Half of a greased gearbox for one wheel of a small toy, this piece closes on its partner at a flat joint, where two loops on the partner, 2.4 mm wide, reach 3.95 mm over it, at its front and its sloping back. From the axle line and the joint, it carries a 2 mm steel axle; a fixed 1.5 mm gear pin 6.9 mm forward and 1.2 up; and, 7.9 up, a worm 5.3 mm long, from 10.3 to 5 forward, with a 1.2 mm nose, on a 7 × 16 mm motor whose face is 11.7 forward. The gears are up to 10.8 mm across and need 3.85 mm beside the joint. One 1.7 mm screw, 9.2 mm behind the axle, clamps both halves to a post 1.8 up; a tray bears on the top, 13 up. The gearbox stands on the base's floor, 6.5 mm below the axle, beside an air duct 5.15 mm from the joint, whose root is rounded by 0.45 mm. The wheel puts up to 50 N on the axle, 7.4 mm from the joint. The same piece must serve left and right drives: 400,000 a year.

A steel axle turns in this piece without a bush, so it is nylon, injection moulded with its hollow facing the joint.

The side wall is 1 mm thick, the rim 0.8 mm. A boss lengthens the axle's 2.15 mm bore to 1.6 mm. Its lead-in takes 0.2 mm of that. With 50 N on the wheel the nearer bearing takes 50 × 12.3 / 9.8 = 63 N, or 22 MPa on 2 × 1.4 mm, which nylon bears at rest. The gear pin's bore is 0.02 mm under size, to grip it.

Two walls hang in from the top, 0.1 mm from either end of the worm, and take its thrust in both directions. Half a sleeve holds the motor, with a window for cooling.

Two barbs, 0.65 mm proud, catch the partner's loops with 0.15 mm of play, and half an ear shares the screw. The bearings lie alike on both sides of the joint, so the piece can sit inboard or outboard.

The part in CadQuery (millimetres):

```python
"""Barbed gearbox half. From the axle line and the joint, x runs back, y up and z out into this half."""

import math
import cadquery as cq

WALL = 1.0
DRAFT = 1.0
CORNER_R = 0.45
PRESS = 0.02  # a bore is so much smaller than the wire of its pin or axle, whose knurl bites into it; knurls are drawn plain
RUN = 0.15  # play of a running bore
SCREW_CLEAR = 1.9
TRAY_Z = 23
MODULE = 0.4
WORM_TEETH, PINION_TEETH, AXLE_TEETH = 25, 10, 25
WORM_D, WORM_LONG, WORM_START = 3.4, 5.3, -10.3
WORM_NOSE = (0.6, 0.9)
WORM_FLOAT = 0.1
WHEEL_R = 9
GEARBOX_HALF = 5
GEARBOX_WALL = 1
GEARBOX_RIM = 0.8
BEARING_R, BEARING_END = 2, 5.6
AXLE_D = 2
IDLER_ANGLE, IDLER_PIN_D = 170, 1.5
CENTRES = MODULE * (PINION_TEETH + AXLE_TEETH) / 2
IDLER = (CENTRES * math.cos(math.radians(IDLER_ANGLE)), CENTRES * math.sin(math.radians(IDLER_ANGLE)))  # from the axle: back, up
WORM_UP = IDLER[1] + (MODULE * WORM_TEETH + WORM_D) / 2
GEARBOX_TOP = TRAY_Z - WALL - WHEEL_R  # the deck's tray holds the gearbox down against the wheel's load
GEARBOX = [(-13.5, -3.3), (-10.1, -6.5), (3.1, -6.5), (6.4, -3.1), (6.4, 2.8), (-3, GEARBOX_TOP), (-13.5, GEARBOX_TOP)]
MOTOR_D = 7
MOTOR_LONG = 16
MOTOR_SHAFT = 0.8
MOTOR_NOSE = 2.2
MOTOR_FACE = -11.7
MOTOR_WINDOW = (9, 5, -20)  # in the sleeve, for cooling: length, height, middle
EAR_BACK, EAR_UP, EAR_R = 9.2, 1.8, 2.2
SNAP_W, SNAP_BARB, SNAP_CATCH = 2, 0.65, 3.8


def inset(points, by):
    """The anticlockwise polygon with every side moved in by that much."""
    corners = []
    for a, b, c in zip([points[-1], *points], points, [*points[1:], points[0]]):
        m, n = (cq.Vector(p[1] - q[1], q[0] - p[0], 0).normalized() for p, q in ((a, b), (b, c)))
        step = (m + n) * (by / (1 + m.dot(n)))
        corners.append((b[0] + step.x, b[1] + step.y))
    return corners


def prism(points, z0, z1, draft):
    """An upright prism from z0 to z1, which narrows toward z1 by the draft."""
    far = inset(points, abs(z1 - z0) * math.tan(math.radians(draft)))
    low, high = [(*p, z0) for p in points], [(*p, z1) for p in far]
    rings = [low, high, *([low[k - 1], low[k], high[k], high[k - 1]] for k in range(len(points)))]
    faces = [cq.Face.makeFromWires(cq.Wire.makePolygon([cq.Vector(*p) for p in ring], close=True)) for ring in rings]
    return cq.Workplane(obj=cq.Solid.makeSolid(cq.Shell.makeShell(faces)))


def bore(r, z0, z1, lead):
    """A hole along z whose mouth, at z0, has a lead-in."""
    profile = [(0, z0), (r + lead, z0), (r, z0 + lead), (r, z1), (0, z1)]
    return cq.Workplane("XZ").polyline(profile).close().revolve(360, (0, 0, 0), (0, 1, 0))


def along(start, long, r):
    """A cylinder on the line of the motor and worm."""
    return cq.Workplane(cq.Plane((start, WORM_UP, 0), (0, 0, -1), (1, 0, 0))).circle(r).extrude(long)


def snap_places():
    """A frame in the middle of the gearbox's front face and of its sloping back, with x pointing out."""
    faces = ((GEARBOX[0], (GEARBOX[0][0], 4)), (GEARBOX[5], GEARBOX[4]))
    return [cq.Location(((a[0] + b[0]) / 2, (a[1] + b[1]) / 2, 0), (0, 0, math.degrees(math.atan2(b[0] - a[0], a[1] - b[1])))) for a, b in faces]


def gearbox_room():
    """The hollow of the half; a wall hangs into it at each end of the worm."""
    inner = inset(GEARBOX, GEARBOX_RIM)
    top, under = inner[5][1], WORM_UP - 1.4
    near, far = WORM_START - WORM_FLOAT, WORM_START + WORM_LONG + WORM_FLOAT
    walls = [(far + WORM_NOSE[1], top), (far + WORM_NOSE[1], under), (far, under), (far, top), (near, top), (near, under - 0.5), (inner[0][0], under - 0.5)]
    return prism([*inner[:6], *walls], 0, GEARBOX_HALF - GEARBOX_WALL, DRAFT / 2)


rear, inside = MOTOR_FACE - MOTOR_LONG, GEARBOX_HALF - GEARBOX_WALL

half = prism(GEARBOX, 0, GEARBOX_HALF, DRAFT / 2)
half = half.faces(">Z").edges().fillet(CORNER_R)  # clears the root of the base's duct

bearing_long = BEARING_END - GEARBOX_HALF
bearing_root = BEARING_R + bearing_long * math.tan(math.radians(DRAFT))
half = half.union(cq.Workplane(obj=cq.Solid.makeCone(bearing_root, BEARING_R, bearing_long, cq.Vector(0, 0, GEARBOX_HALF), cq.Vector(0, 0, 1))))

sleeve = along(rear - 0.1 - GEARBOX_RIM, MOTOR_LONG - 0.5, MOTOR_D / 2 + GEARBOX_RIM)
half = half.union(sleeve.intersect(cq.Workplane("XY").box(40, 20, 6, centered=False).translate((-40, 0, 0))))

ear = (
    cq.Workplane("XZ", origin=(0, EAR_UP + GEARBOX_WALL, 0))
    .polyline([(6, 0), (EAR_BACK + EAR_R, 0), (EAR_BACK + EAR_R - 0.1, 1), (EAR_BACK + 1, EAR_R), (6, EAR_R + 0.4)])
    .close()
    .extrude(GEARBOX_WALL)
)
half = half.union(ear).cut(gearbox_room())

long, high, middle = MOTOR_WINDOW
x0, x1, y0, y1 = middle - long / 2, middle + long / 2, WORM_UP - high / 2, WORM_UP + high / 2
half = half.cut(prism([(x0, y0), (x1, y0), (x1, y1), (x0, y1)], 0, 6, -DRAFT))

for start, length, r in (
    (rear - 0.1, MOTOR_LONG + 0.1, MOTOR_D / 2 + 0.02),
    (rear - 2, 3, 2.6),
    (MOTOR_FACE - 1, 1.6, MOTOR_NOSE / 2 + 0.2),
    (MOTOR_FACE, 2, MOTOR_SHAFT / 2 + RUN),
    (WORM_START + WORM_LONG, 2, WORM_NOSE[0] + RUN / 2),
):
    half = half.cut(along(start, length, r))

half = half.cut(cq.Workplane(cq.Plane((EAR_BACK, 0, 0), (0, 0, -1), (0, 1, 0))).circle(SCREW_CLEAR / 2).extrude(5))

for at, r in (((0, 0), (AXLE_D + RUN) / 2), (IDLER, (IDLER_PIN_D - PRESS) / 2)):
    half = half.cut(bore(r, inside, BEARING_END, 0.2).translate((*at, 0)))

barb = (
    cq.Workplane("XZ", origin=(0, SNAP_W / 2, 0))
    .polyline([(-0.3, 1.5), (0, 1.5), (SNAP_BARB, SNAP_CATCH - 0.4), (SNAP_BARB, SNAP_CATCH), (-0.3, SNAP_CATCH)])
    .close()
    .extrude(SNAP_W)
)
for place in snap_places():
    half = half.union(cq.Workplane(obj=barb.val().moved(place)))

result = half
```
